This part holds a belt pulley's shaft under a linear axis and slides to tension the belt. Datum: the axis' flat back, at the shaft's centre.

Two 12 x 28 x 8 bearings with an 8 mm spacer lie 2 to 26 mm below the datum. The belt pulls the shaft with up to 600 N, 24 mm above it. M5 threads in the axis lie at ±36.5 along and ±14 across; the part must shift 2.5 mm each way, drawn by an M5 screw along the axis 5 mm below the datum. A motor carrier meets it 28 mm below, with a 27.94 mm spigot 2 mm high and M4 threads on a 47.14 mm square. A switch's M3 cap screw at -35.5, -3.5 must stay reachable. 120 a year, indoors.

Both bearings sit in one 28 mm bore, cut from the carrier's side in one pass, so they line up. The bore is 26.1 mm deep and ends at a lip with a 24 mm hole; the spigot closes it and leaves 0.1 mm of end play. Since the belt pulls outside the pair, the upper bearing carries 600 x 46 / 16 = 1.7 kN, so an undivided seat matters.

The body is 58 mm square, just enough for the heads of the M4 screws, which are sunk into the top face. A flange 88 long and 10 thick carries four slots, 5.5 wide with 5 mm of travel. A fifth slot, 6.2 wide, leaves the way to the switch's screw open at any belt tension. The draw screw's M5 thread enters the flange's end.

It is milled from 6061-T6 and anodised. At 120 a year a casting's tooling would not pay, as every face that matters would be machined anyway.

CAD program (CadQuery, mm):

```python
"""Bearing housing."""

import cadquery as cq

BELT_Y = 25
ANCHOR_L = 50
SWITCH_TRIP = 2
SWITCH_Y = 21.5
HOUSING_W, HOUSING_L, HOUSING_H, HOUSING_FLANGE, HOUSING_SCREW, TENSION = 58, 88, 28, 10, (36.5, 14), 2.5  # it slides so far each way
BEARING_D = 28
BEARING_W = 8
SPACER_L = 8
SPIGOT_H = 2
HOUSING_BORE = BEARING_D - 4
END_PLAY = 0.1
MOTOR_PITCH = 47.14
BEARINGS_Z = (SPIGOT_H - HOUSING_H, SPIGOT_H - HOUSING_H + BEARING_W + SPACER_L)
Y_DRIVE_X = 1107.5
Y_TRAVEL = (125, 1045)
CLEAR = {3: 3.4, 4: 4.5, 5: 5.5, 6: 6.6, 8: 9}
PITCH = {3: 0.5, 4: 0.7, 5: 0.8, 6: 1, 8: 1.25, 12: 1.75}
TAP_DRILL = {3: 2.5, 4: 3.3, 5: 4.2, 6: 5, 8: 6.8, 12: 10.2}
COUNTERBORE = {3: (6.2, 3.5), 4: (7.5, 4.4), 5: (9.5, 5.5), 6: (11, 6.5), 8: (14, 8.5)}
LEAD_IN = 0.5
BOTH = (-1, 1)


def switches_x(travel):
    return [x + s * (SWITCH_TRIP + ANCHOR_L / 2) for x, s in zip(travel, BOTH)]


flange = (
    cq.Workplane("XY")
    .rect(HOUSING_L, HOUSING_W)
    .extrude(-HOUSING_FLANGE)
    .edges("|Z")
    .fillet(3)
)
block = cq.Workplane("XY").rect(HOUSING_W, HOUSING_W).extrude(-HOUSING_H)

housing = (
    flange.union(block)
    .faces("<Z")
    .workplane(origin=(0, 0, -HOUSING_H))
    .hole(BEARING_D, HOUSING_H + BEARINGS_Z[1] + BEARING_W + END_PLAY)
    .faces("<Z")
    .edges("%CIRCLE")
    .chamfer(LEAD_IN)
)

housing = (
    housing.faces(">Z")
    .workplane(origin=(0, 0, 0))
    .hole(HOUSING_BORE)
    .rarray(2 * HOUSING_SCREW[0], 2 * HOUSING_SCREW[1], 2, 2)
    .slot2D(2 * TENSION + CLEAR[5], CLEAR[5])
    .cutBlind(-HOUSING_FLANGE)
    .pushPoints([(switches_x(Y_TRAVEL)[1] - Y_DRIVE_X, SWITCH_Y - BELT_Y)])
    .slot2D(2 * TENSION + COUNTERBORE[3][0], COUNTERBORE[3][0])
    .cutBlind(-HOUSING_FLANGE)  # the way to the far Y switch's screw
    .rarray(MOTOR_PITCH, MOTOR_PITCH, 2, 2)
    .cboreHole(CLEAR[4], *COUNTERBORE[4])
)

housing = (
    housing.faces(">X")
    .workplane(origin=(HOUSING_L / 2, 0, -HOUSING_FLANGE / 2))
    .pushPoints([(0, 0)])
    .hole(5, 14)
    .pushPoints([(0, 0)])
    .hole(TAP_DRILL[5], 14 + 3 * PITCH[5])
)

result = housing
```
